- Cools four insulated TO-220 power devices on the mains side of a power supply: at most 4.2 W in all, in air that may reach 60 °C and is drawn along the sink by a fan.
- Datum: board top is z 0, the devices' mounting face is x 0 (devices on the +x side), and the middle of the row is y 0.
- Device screws: M3, at y ±8 and ±24, z 17.25, reaching 4.9 mm past the mounting face.
- Device leads enter the board from x 2.7; the mains-side pads need a long surface path to any metal.
- Board screws: M3 from below, at x −9.5, y ±24, reaching 3.9 mm above the board.
- Room: back to x −17, up to z 33, and 70 mm along y.
- Quantity: 4,000 a year.

Air moves along the row, so the fins run that way too, and one extruded section in aluminium 6063-T6 does the job: sawn to 64 mm, drilled and tapped.

Four fins, 1.5 thick at 5.5 pitch, stand behind a 4.5 mm web. With the web and foot they give about 0.01 m² of surface. At 15 W/m²K the rise is 4.2 / (0.01 × 15) = 28 K, so about 88 °C in the hottest air.

The web gives the device screws 4.5 mm of thread. Their holes lie midway between two fins, in a 4 mm gap, so the tips come out into free space.

The foot is 15 wide and 4.5 thick, deeper than the board screws reach. Its front edge steps back 1.5 mm at the board, which lengthens the surface path from the leads' pads to the metal. All corners of the section are rounded at R0.5.

The model, in FreeCAD:

```python
"""Primary heat sink."""

import FreeCAD as App
import Part
from FreeCAD import Vector

M3 = 3
SINK_W, SINK_WEB, SINK_FOOT, SINK_STEP, SINK_SCREW_X = 15, 4.5, 4.5, (1.5, 3), -9.5
FIN_T, FIN_PITCH, FIN_Z, FINS, SINK_R = 1.5, 5.5, 9, 4, 0.5
DEVICE_Z = FIN_Z + 1.5 * FIN_PITCH
PRIMARY_L, PRIMARY_DEVICES, PRIMARY_FEET = 64, (-24, -8, 8, 24), (-24, 24)


def sink_body(length):
    step_x, step_z = SINK_STEP  # the foot stands back from the devices' leads
    web_h = FIN_Z + (FINS - 1) * FIN_PITCH
    y0 = -length / 2

    web = Part.makeBox(SINK_WEB, length, web_h, Vector(-SINK_WEB, y0, 0))
    foot = Part.makeBox(SINK_W, length, SINK_FOOT, Vector(-SINK_W, y0, 0))
    fins = [
        Part.makeBox(SINK_W, length, FIN_T, Vector(-SINK_W, y0, FIN_Z + i * FIN_PITCH - FIN_T / 2))
        for i in range(FINS)
    ]
    step_points = [(0, 0), (0, step_z), (-step_x, step_z - step_x), (-step_x, 0), (0, 0)]
    step_wire = Part.makePolygon([Vector(x, y0, z) for x, z in step_points])
    step = Part.Face(step_wire).extrude(Vector(0, length, 0))

    body = web.multiFuse([foot] + fins).cut(step).removeSplitter().Solids[0]
    long_edges = [e for e in body.Edges if abs(e.tangentAt(e.FirstParameter).y) > 0.99]
    return body.makeFillet(SINK_R, long_edges)


length = PRIMARY_L
devices = PRIMARY_DEVICES
feet = PRIMARY_FEET

device_depth = SINK_WEB + 1
device_holes = [
    Part.makeCylinder(M3 / 2, device_depth, Vector(-device_depth, y, DEVICE_Z), Vector(1, 0, 0))
    for y in devices  # tapped M3
]
foot_holes = [
    Part.makeCylinder(M3 / 2, SINK_FOOT, Vector(SINK_SCREW_X, y, 0))
    for y in feet  # tapped M3
]

result = sink_body(length).cut(device_holes + foot_holes)
Part.show(result)
```
